The whole arm of a bench robot turns on one upright shaft. Heights are measured down from the face that carries the arm's column.

- Column: Ø50 recess, 4.5 deep; six M6 screws on a 70 mm circle.
- Belt wheel: bore 50, top of its web at 10, inside a rim of bore 101.6 that rises to 5.5; six M5 screws on the same circle, midway between the others.
- Two tapered roller bearings, bore 40, their inner rings' outer ends at 29.5 and 92.5, each backed by a 0.3 mm sealing ring.
- Under the lower ring: a 2.5 mm washer and an M40 x 1.5 locknut, 9 mm thick, which sets the preload.
- Encoder ring, bore 32, 1.5 thick, lower face at 108.
- A 5 mm stop pin at radius 38.5, 15° round from an M6 screw, from 5 above the face to 21 below it.
- A 4 mm harness runs through the middle and twists 170° each way.
- Tilting moment 40 N m, and 82 N m at the shoulder drive's peak; torque 30 N m.
- 100 a year.

Everything here is concentric, so the spindle is turned from C45 bar and then drilled. A flange of Ø86 x 10 takes both rings of screws and leaves 2 mm of metal outside the stop pin.

The harness asks for a wide hole. With a 32 mm bore in the 40 mm shaft, the peak of 82 N m gives 82,000 / 3,710 mm³ = 22 MPa, so hollowing it does no harm. Near the bottom the bore narrows to 29, which leaves a 1.5 mm wall under the spigot that centres the encoder ring.

The two bearing seats differ. The upper one is 0.03 oversize, and its ring is pressed on against a Ø50 shoulder. The lower one is 0.02 undersize, so that the locknut can slide the ring up and set the preload. A groove ends the thread before that seat. The Ø50 length below the flange centres the belt wheel, and a 4 mm spigot above it centres the column.

CAD program (OpenSCAD, mm):

```openscad
// Spindle. z runs upward; the face that carries the column is at z = 134.5.

$fn = 192;
eps = 0.01;

SLIP = 0.04;  // play of the two 50 mm pilots
SNUG = 0.02;  // play of the encoder ring's spigot and the lower bearing seat
TIGHT = 0.02;  // grip on dowel pins
BEARING_GRIP = 0.03;
BREAK = 0.3;
TAPER_BORE = 40;  // 32008
TAPER_WIDE = 19;
TAPER_SEATS = [61, 86];
NILOS_T = 0.3;
SPINDLE_END = 28;
SPINDLE_BORE = 32;
SPINDLE_PILOT = 50;
SPINDLE_FLANGE_D = 86;
SPINDLE_FLANGE_T = 10;
SPINDLE_PCD = 70;
SPINDLE_PILOT_H = 4;
YAW_RING_BORE = 32;
YAW_RING_T = 1.5;
SPINDLE_THROAT = 29;  // the bore narrows to the spigot that centres the code ring
SPINDLE_THROAT_Z = 32;
YAW_STOP_R = 38.5;
YAW_STOP_ANGLE = 15;
YAW_STOP_PIN = 5;
PLINTH_Z = 134.5;

FLANGE_Z = PLINTH_Z - SPINDLE_FLANGE_T;
CONE_BACKS = [TAPER_SEATS[0] - TAPER_WIDE, TAPER_SEATS[1] + TAPER_WIDE];
SPINDLE_RELIEF = [CONE_BACKS[0] - 4, CONE_BACKS[0] - 1];

seat = TAPER_BORE / 2;
pilot = (SPINDLE_PILOT - SLIP) / 2;
flange = SPINDLE_FLANGE_D / 2;
low = SPINDLE_RELIEF[0];
high = SPINDLE_RELIEF[1];
bore = SPINDLE_BORE / 2;
throat = SPINDLE_THROAT / 2;
spigot = (YAW_RING_BORE - SNUG) / 2;
tip = SPINDLE_END - YAW_RING_T;
cone = CONE_BACKS[1];
tight = seat + BEARING_GRIP / 2;  // the upper cone is pressed on; the lower one slides under the locknut
top = PLINTH_Z + SPINDLE_PILOT_H;

// The point at a distance from p towards q.
function towards(p, q, distance) = p + distance * (q - p) / norm(q - p);

function xy(corner) = [corner[0], corner[1]];

// An outline from corners [x, y, chamfer].
function outline(corners) = let (n = len(corners)) [
    for (k = [0 : n - 1])
        let (
            p = xy(corners[k]),
            before = xy(corners[(k + n - 1) % n]),
            after = xy(corners[(k + 1) % n]),
            c = corners[k][2]
        )
        each c > 0 ? [towards(p, before, c), towards(p, after, c)] : [p]
];

module circle_of(pcd, count, first = 0) {
    for (k = [0 : count - 1])
        rotate(first + 360 * k / count) translate([pcd / 2, 0, 0]) children();
}

module drilled(d, depth) {
    translate([0, 0, -depth - eps]) cylinder(d = d, h = depth + 2 * eps);
}

// The turned piece, from [radius, z, chamfer] corners.
module turned() {
    rotate_extrude() polygon(outline([
        [throat, tip, BREAK],
        [spigot, tip, BREAK],
        [spigot, SPINDLE_END, 0],
        [seat, SPINDLE_END, 1],
        [seat, low, BREAK],
        [seat - 1.2, low, 0],
        [seat - 1.2, high, 0],
        [seat - SNUG / 2, high, BREAK],
        [seat - SNUG / 2, cone - TAPER_WIDE - 1, 0],
        [tight, cone - TAPER_WIDE, 0],
        [tight, cone + NILOS_T, 0],
        [pilot, cone + NILOS_T, 0.5],
        [pilot, FLANGE_Z, 0],
        [flange, FLANGE_Z, BREAK],
        [flange, PLINTH_Z, BREAK],
        [pilot, PLINTH_Z, 0],
        [pilot, top, 0.5],
        [bore, top, 1],
        [bore, SPINDLE_THROAT_Z + 3, 0],
        [throat, SPINDLE_THROAT_Z, 0]
    ]));
}

difference() {
    turned();
    translate([0, 0, PLINTH_Z]) {
        // plinth screws
        circle_of(SPINDLE_PCD, 6) drilled(6, SPINDLE_FLANGE_T);
        // wheel screws
        circle_of(SPINDLE_PCD, 6, 30) drilled(5, SPINDLE_FLANGE_T);
        // yaw dowel
        rotate(YAW_STOP_ANGLE) translate([YAW_STOP_R, 0, 0])
            drilled(YAW_STOP_PIN - TIGHT, SPINDLE_FLANGE_T);
    }
}
```
